One hand turns a valve with this lever: 45 N m, with at most 250 N at the grip and at most 270 mm reach. Origin: stem axis, valve's top face; x along the lever; mm.

- A steel socket is held fast in the hub: 27 across, z = -0.5 to 19, with four 5 mm flutes in its lower 16. A 20 mm washer and screw sit on it, 6.4 high.
- Below is a fixed plate, 90 across, top at 12, with stops for an arm 28 wide and a cup 38 across, floor at -1.2.
- A latch trigger runs inside the lever from x = 31 to 234.5. It tilts 4° on a 4 mm pin at x = 110, z = 39. Its nose is 13 wide and takes 1.34 kN sideways. Its pad, 15 wide, lies under the palm with its underside at 48.6.
- A spring, 7 across and 25 long, lifts the pad at x = 190, with its top at 69.

With the grip's middle 204 mm out, 45 N m takes 220 N; the lever ends at 238 mm. Die casting in A380 makes arm, trigger room and spring seat in one piece and locks the steel socket in the hub as it is cast.

The arm is a channel open below, with walls of about 3 mm. It is 28 mm wide at the root, to suit the stops, and climbs at 15.5° to the grip. The trigger passes from this channel through a window into a trough in the grip, 15.8 mm wide at its floor. The walls thicken toward the window, and its corners are rounded, because the opening cuts into the section there.

Ribs leave 14.2 mm for the trigger's nose, so they take the side load and the pin isn't twisted. A post and peg hold the spring at z = 44. The hub is 35 mm across inside the cup, and a 23 mm recess above the socket sinks the screw and holds the socket down.

CAD program (CadQuery, mm):

```python
"""Lever."""

import math
import cadquery as cq

DRAFT = 1.5
SHOULDER, STEM_PROUD = -0.5, 19  # the steel socket's ends, over the valve's top face
WALL, EDGE, BLEND = 3, 1.5, 1
PLATE_T = 12
LEVER_HUB, HUB_TOP = 32, 26
SOCKET_D, SOCKET_TOP, SOCKET_BLEND, RECESS_D = 35, 15.5, 3, 23  # the hub is wider inside the plate's cup
INSERT_D, INSERT_L, FLUTE_D, FLUTE_L = 27, STEM_PROUD - SHOULDER, 5, 16  # steel socket, cast into the hub
REACH, ROOT_W, TIP_W = 238, 28, 24
SOLE, FOOT, FOOT_FROM, FOOT_TO = PLATE_T + 0.8, 11, 47, 61
ARM_FROM, ARM_ANGLE, KNEE = 20, 15.5, 148
GRIP_UNDER, GRIP_FROM, GRIP_RISE, GRIP_TOP, GRIP_ROUND = 37, 170, 55, 51.5, 2
WINDOW_FROM, WINDOW_TO, TROUGH_W = 144, 165, 15.8
WINDOW_W, FLOOR_CORNER, ROOF_CORNER = 17, 7, 3  # the arm's walls thicken toward the window, and its corners are round
CHANNEL_FROM, CORE_X, CORE_Y, CORE_L, CORE_W = 28, 22, 6, 7, 5  # the arm's root is solid but for two cored slots
PIVOT_X = 110
PIVOT_Z = 39
PIVOT_D = 4
GUIDES = ((35, 18, 14.2), (50, 30, 18), (PIVOT_X, 10, 15.5))  # thick walls beside the trigger: place, length, gap
PAD_END = 234.5
PAD_TOP = 72
PAD_UNDER = 48.6
SPRING_X = 190
SPRING_D = 7
SPRING_SEAT = 44
PEG_D = 4.8
PEG_L = 4


def tan(degrees):
    return math.tan(math.radians(degrees))


def rim(faces):
    """The edges round a group of faces."""
    return faces.edges("(not |Y) or >X")  # the faces meet each other along Y


def tops(part):
    return part.faces().filter(lambda f: f.normalAt().z > 0.5)


def drafted(plan, base, side, draft=DRAFT):
    """A die-cast form: half a plan at height base, mirrored, drawn upward with draft and cut to a side view."""
    outline = [(x, -y) for x, y in plan] + plan[::-1]
    height = max(z for x, z in side) - base + 1
    form = cq.Workplane("XY", origin=(0, 0, base)).polyline(outline).close().extrude(height, taper=draft)
    return form.intersect(cq.Workplane("XZ").polyline(side).close().extrude(LEVER_HUB, both=True))


def ridge(x):
    """The height of the arm's top."""
    return HUB_TOP + (x - ARM_FROM) * tan(ARM_ANGLE)


UNDERSIDE = [(-LEVER_HUB, SOLE), (FOOT_FROM - 1, SOLE), (FOOT_FROM, FOOT), (FOOT_TO, FOOT), (KNEE, GRIP_UNDER), (REACH + 1, GRIP_UNDER)]
LEVER_PLAN = [(0, ROOT_W / 2), (FOOT_TO, ROOT_W / 2), (REACH + 1, TIP_W / 2)]
FLOOR = GRIP_UNDER + WALL


def root_guides():
    """The two guides nearest the hub, which run together into one stepped wall on each side."""
    (x1, length1, gap1), (x2, length2, gap2) = GUIDES[:2]
    left1, right1, near1, far1 = x1 - length1 / 2, x1 + length1 / 2, gap1 / 2, gap1 / 2 + ROOT_W
    left2, right2, near2, far2 = x2 - length2 / 2, x2 + length2 / 2, gap2 / 2, gap2 / 2 + ROOT_W
    outline = (
        cq.Workplane("XY", origin=(0, 0, FOOT - 1))
        .moveTo(left1 + BLEND, near1)
        .lineTo(right1 - BLEND, near1)
        .tangentArcPoint((BLEND, BLEND))
        .lineTo(right1, near2)
        .lineTo(right2 - BLEND, near2)
        .tangentArcPoint((BLEND, BLEND))
        .lineTo(right2, far2 - BLEND)
        .tangentArcPoint((-BLEND, BLEND))
        .lineTo(left2 + BLEND, far2)
        .tangentArcPoint((-BLEND, -BLEND))
        .lineTo(left2, far1)
        .lineTo(left1 + BLEND, far1)
        .tangentArcPoint((-BLEND, -BLEND))
        .lineTo(left1, near1 + BLEND)
        .tangentArcPoint((BLEND, -BLEND))
        .close()
        .val()
    )
    upper = outline.offset2D(PAD_TOP * tan(DRAFT), "intersection")[0].moved(cq.Location((0, 0, PAD_TOP)))
    return cq.Workplane(obj=cq.Solid.makeLoft([outline, upper])).mirror("XZ", union=True)


def pivot_guides():
    """The guides at the trigger's pivot."""
    x, length, gap = GUIDES[2]
    return (
        cq.Workplane("XY", origin=(0, 0, FOOT - 1))
        .pushPoints([(x, (gap + ROOT_W) / 2), (x, -(gap + ROOT_W) / 2)])
        .rect(length - 2 * BLEND, ROOT_W - 2 * BLEND)
        .offset2D(BLEND)
        .extrude(PAD_TOP, taper=-DRAFT)
    )


def lever_channel():
    """The room under the arm, less the trigger's guides, and the slots in the root."""
    plan = [(CHANNEL_FROM, ROOT_W / 2 - WALL), (FOOT_TO, ROOT_W / 2 - WALL), (WINDOW_TO + WALL, WINDOW_W / 2)]
    side = [(0, FOOT - 1), (WINDOW_TO + 1, FOOT - 1), (WINDOW_TO, FLOOR), (WINDOW_FROM, ridge(WINDOW_FROM) - WALL), (ARM_FROM, HUB_TOP - WALL), (0, HUB_TOP - WALL)]
    channel = drafted(plan, FOOT - 1, side)
    channel = channel.faces(">X").edges("not |Y").fillet(FLOOR_CORNER)
    channel = (
        tops(channel)
        .filter(lambda f: f.Center().x < WINDOW_FROM)
        .edges()
        .filter(lambda e: e.Center().x < WINDOW_FROM - 1)
        .fillet(BLEND)
    )
    channel = channel.cut(root_guides()).cut(pivot_guides())
    slots = (
        cq.Workplane("XY", origin=(0, 0, FOOT))
        .pushPoints([(CORE_X, CORE_Y), (CORE_X, -CORE_Y)])
        .slot2D(CORE_L, CORE_W)
        .extrude(HUB_TOP - WALL - FOOT, taper=DRAFT)
        .faces(">Z")
        .edges()
        .fillet(BLEND)
    )
    return channel.union(slots)


def lever_trough():
    """The room in the grip that the trigger sinks into, open to the channel at its front."""
    lip = PAD_UNDER - 0.5
    side = [(WINDOW_FROM - 1, PAD_TOP), (WINDOW_FROM, ridge(WINDOW_FROM) - WALL), (WINDOW_TO, FLOOR),
            (PAD_END + 0.2, FLOOR), (PAD_END + 0.5, lip), (REACH + 1, lip), (REACH + 1, PAD_TOP)]
    trough = drafted([(KNEE - ROOT_W, TROUGH_W / 2), (REACH + 1, TROUGH_W / 2)], FLOOR, side, -DRAFT)
    trough = trough.faces("<Z").edges("|X").fillet(BLEND / 2)
    return trough.faces("<X").edges("not |Y").fillet(ROOF_CORNER)


def insert_blank():
    """The steel socket's outside: four blind flutes lock it in the hub."""
    foot = cq.Workplane("XY", origin=(0, 0, SHOULDER))
    flutes = foot.polarArray(INSERT_D / 2, 0, 360, 4).circle(FLUTE_D / 2).extrude(FLUTE_L)
    return cq.Workplane("XY", origin=(0, 0, SHOULDER)).circle(INSERT_D / 2).extrude(INSERT_L).cut(flutes)


def socket_blend():
    """A cove between the hub's foot and the arm's sole."""
    centre = SOCKET_D / 2 + SOCKET_BLEND
    profile = (
        cq.Sketch()
        .push([(-(SOCKET_BLEND + 1) / 2, SOCKET_BLEND / 2)])
        .rect(SOCKET_BLEND + 1, SOCKET_BLEND)
        .reset()
        .circle(SOCKET_BLEND + 0.1, mode="s")
    )
    cove = (
        cq.Workplane("XZ", origin=(centre, 0, SOLE - SOCKET_BLEND))
        .placeSketch(profile)
        .revolve(360, (-centre, 0, 0), (-centre, 1, 0))
    )
    under_arm = (
        cq.Workplane("XY", origin=(0, 0, SOLE))
        .center(SOCKET_D / 2, 0)
        .rect(SOCKET_D, ROOT_W - 2 * (SOLE - FOOT) * tan(DRAFT))
        .extrude(-SOCKET_BLEND, taper=DRAFT)
    )
    return cove.intersect(under_arm)


def lever_casting():
    top = [(REACH + 1, GRIP_TOP), (GRIP_FROM, GRIP_RISE), (KNEE, ridge(KNEE)), (ARM_FROM, HUB_TOP), (-LEVER_HUB, HUB_TOP)]
    hub = cq.Workplane("XY", origin=(0, 0, SOLE)).circle(LEVER_HUB / 2).extrude(HUB_TOP - SOLE, taper=DRAFT)
    lever = drafted(LEVER_PLAN, FOOT, UNDERSIDE + top).union(hub)
    lever = rim(tops(lever)).fillet(EDGE)
    under = lever.faces().filter(lambda f: f.normalAt().z < -0.5 and f.Center().x > FOOT_TO)
    lever = rim(under).fillet(GRIP_ROUND)

    socket_top = cq.Workplane("XY", origin=(0, 0, SOLE)).circle(SOCKET_D / 2).extrude(SOCKET_TOP - SOLE, taper=DRAFT)
    socket_foot = cq.Workplane("XY", origin=(0, 0, SOLE)).circle(SOCKET_D / 2).extrude(SHOULDER - SOLE, taper=DRAFT)
    lever = lever.union(socket_top).union(socket_foot).union(socket_blend())

    # sinks the screw and its washer
    recess = cq.Workplane("XY", origin=(0, 0, STEM_PROUD)).circle(RECESS_D / 2).extrude(HUB_TOP, taper=-2 * DRAFT)
    lever = lever.cut(recess).cut(lever_channel()).cut(lever_trough())

    seat = SPRING_SEAT - FLOOR
    spring_post = (
        cq.Workplane("XZ", origin=(SPRING_X, 0, FLOOR))
        .polyline([
            (0, 0),
            (SPRING_D / 2 + 0.3, 0),
            (SPRING_D / 2, seat),
            (PEG_D / 2, seat),
            (PEG_D / 2 - 0.5, seat + PEG_L),
            (0, seat + PEG_L),
        ])
        .close()
        .revolve(360, (0, 0, 0), (0, 1, 0))
    )
    return lever.union(spring_post)


pivot = cq.Workplane("XZ", origin=(PIVOT_X, 0, PIVOT_Z)).circle(PIVOT_D / 2).extrude(LEVER_HUB, both=True)

result = lever_casting().cut(insert_blank()).cut(pivot)
```
